On a grinding machine's table, a hand-turned screw sets the taper angle, and we need the support for its far end. It stands in a vertical hole, 16 mm in diameter and 22 mm deep, in the iron table's top; the screw's axis runs level, 17 mm above that top, and ends in a steel journal of 9.96 mm diameter and 22 mm length, which starts at a 16 mm shoulder 12 mm short of the hole's axis. An upper table swings across the place with a channel 50 mm wide, whose roof is 26 mm above the lower table, the screw's thrust is taken at its other end, so only side load from slow turning by hand arrives here, oil and some coolant get in, and we make 200 a year.

The load is light and the turning slow, so the support can be its own bearing. I turn it from CuSn12 bar: bronze runs well on a steel journal, and no separate bush is needed.

The shank is 16.05 mm in diameter and 20 mm long. That gives 0.05 mm of press in the hole and stays 2 mm off its floor. Above it the post widens to 20 mm, and this shoulder seats on the table and fixes the height.

A 10 mm hole is drilled and reamed across, 17 mm above the shoulder, which leaves 0.04 mm of running clearance and 5 mm of bronze at each side of the journal. The 20 mm head also keeps 2 mm off the screw's shoulder. The top ends at 25 mm, so the upper table passes 1 mm above it. Both ends have 0.5 mm chamfers, and the lower one leads the shank into its hole.

The model, in CadQuery:

```python
"""Adjuster post. Carries the far end of the taper adjusting screw."""

import cadquery as cq

PRESS = 0.05
ADJUSTER_Z = 17

post = (
    cq.Workplane("XY")
    .circle((16 + PRESS) / 2)
    .extrude(-20)
    .union(cq.Workplane("XY").circle(20 / 2).extrude(ADJUSTER_Z + 8))
    .faces("<Z or >Z")
    .edges()
    .chamfer(0.5)
)
post = post.cut(
    cq.Workplane("XZ", origin=(0, 0, ADJUSTER_Z)).circle(10 / 2).extrude(20, both=True)
)

result = post
```
